To drop a used tip, the user of our pipette pushes a button down with the thumb of either hand. The button drives a steel rod 3 mm across, knurled over its top 8 mm and chamfered 0.4 mm.

Take the rod's axis and the upper face of the fixed lug that guides it as datums. The rod's top end rests at 24 mm. After exactly 9 mm of travel the button must land on the lug, which is 13 mm wide at its root, 6.8 mm behind the axis, and 7 mm wide at the axis.

The button works in an opening in the housing, whose edge slopes from 22 mm high at the back to 17.5 mm at the front. Inside there is room for 6.8 mm behind the axis and 6 mm in front. To each side there is 9.2 mm at the back, narrowing to 7.5 mm at 2 mm in front.

Ejecting takes about 9 N, but it must survive 30 N, even with the tip jammed. It is wiped with ethanol or dilute bleach. Yearly need: 10,000.

A hollow cup, injection moulded in PC-ABS with walls about 1.4 mm thick, fills the opening without a thick lump of plastic. It is drawn along the rod, with 0.7° of draft, and gated on the lower rim, which the housing hides.

That rim rests 9 mm above the lug, so it is the end stop. The back wall lands on the lug's root over about 17 mm², and 30 N gives 30 / 17 = 1.8 MPa.

The rod enters a boss 8.5 mm deep, with a 3.2 mm bore. The 0.1 mm a side is for epoxy, which grips the knurl. The thumb's push does not rely on the glue, because the rod's end bears on the boss's floor, 2.1 mm thick. With a jammed tip that is 30 N on the 3.8 mm² flat of the rod's end, or 8 MPa.

The button is symmetrical for either hand. Its top is dished for the thumb, higher at the back than at the front, and its edge is rounded 1.2 mm.

The part in build123d (millimetres):

```python
"""Ejector button.

y runs up along the rod, whose axis is at x = 0, z = 19; z points to the front. The upper face of the lug is at y = 189.5.
"""

from build123d import *

DOOR = 232.5
ROD_D = 3
ROD_Z = 19
BUTTON_BACK, BUTTON_FRONT, BUTTON_HALVES, BUTTON_TOPS, BUTTON_WALL = 12.5, 24.4, (9.1, 6.7), (218.6, 215.6, 213.8), 1.4
BUTTON_Y = 198.5
BUTTON_BOSS = 205
ROD_TO = 213.5
GLUE_LINE = 0.1
SIDE = Plane((0, 0, 0), x_dir=(0, 1, 0), z_dir=(1, 0, 0))  # sketches of (y, z)


def across(y):
    """The plane of (x, z) at height y; it looks toward the tip."""
    return Plane.XZ.offset(-y)


def turned(*outline):
    """A round piece about z, from its (radius, z) outline."""
    with BuildPart() as part:
        with BuildSketch(Plane.XZ):
            Polygon(*outline, align=None)
        revolve(axis=Axis.Z)
    return part.part


def button_body(wall=0.0):
    """The button fills the housing's opening and has a dished top; with a wall, the room inside it."""
    with BuildPart() as body:
        with BuildSketch(across(BUTTON_Y).reverse()) as outline:
            with BuildLine():
                back, front, corner = -BUTTON_BACK - wall, wall - BUTTON_FRONT, BUTTON_HALVES[1] - wall
                crown = ThreePointArc((-corner, front + 2.3 - wall / 3), (0, front), (corner, front + 2.3 - wall / 3))
                Polyline(crown @ 1, (BUTTON_HALVES[0] - 1.2 * wall, back), (1.2 * wall - BUTTON_HALVES[0], back), crown @ 0)
            make_face()
            fillet(outline.vertices().group_by(Axis.Y)[0], 3 - wall)
            fillet(outline.vertices().group_by(Axis.Y)[-1], 2.2 - wall)
        extrude(amount=BUTTON_TOPS[0] + 1 - BUTTON_Y, taper=0.7)
        with BuildSketch(SIDE):
            with BuildLine():
                dish = ThreePointArc(*[(y - wall * 1.1, z) for y, z in zip(BUTTON_TOPS, (BUTTON_BACK - 0.5, ROD_Z, BUTTON_FRONT + 0.5))])
                Polyline(dish @ 1, (DOOR, BUTTON_FRONT + 0.5), (DOOR, BUTTON_BACK - 0.5), dish @ 0)
            make_face()
        extrude(amount=15, both=True, mode=Mode.SUBTRACT)
        if not wall:
            fillet(body.faces().sort_by(Axis.Y)[-1].edges(), 1.2)
    return body.part


with BuildPart() as boss:  # the rod slips in and bears on its floor
    bore = ROD_D / 2 + GLUE_LINE
    with Locations(Location((0, 0, ROD_Z), (-90, 0, 0))):
        add(turned((bore, BUTTON_BOSS), (2.7, BUTTON_BOSS), (2.9, BUTTON_TOPS[0]), (0, BUTTON_TOPS[0]), (0, ROD_TO), (bore, ROD_TO)))
    add(button_body(BUTTON_WALL / 2), mode=Mode.INTERSECT)
with BuildPart() as button:
    add(button_body())
    add(button_body(BUTTON_WALL), mode=Mode.SUBTRACT)
    add(boss.part)

result = button.part
```
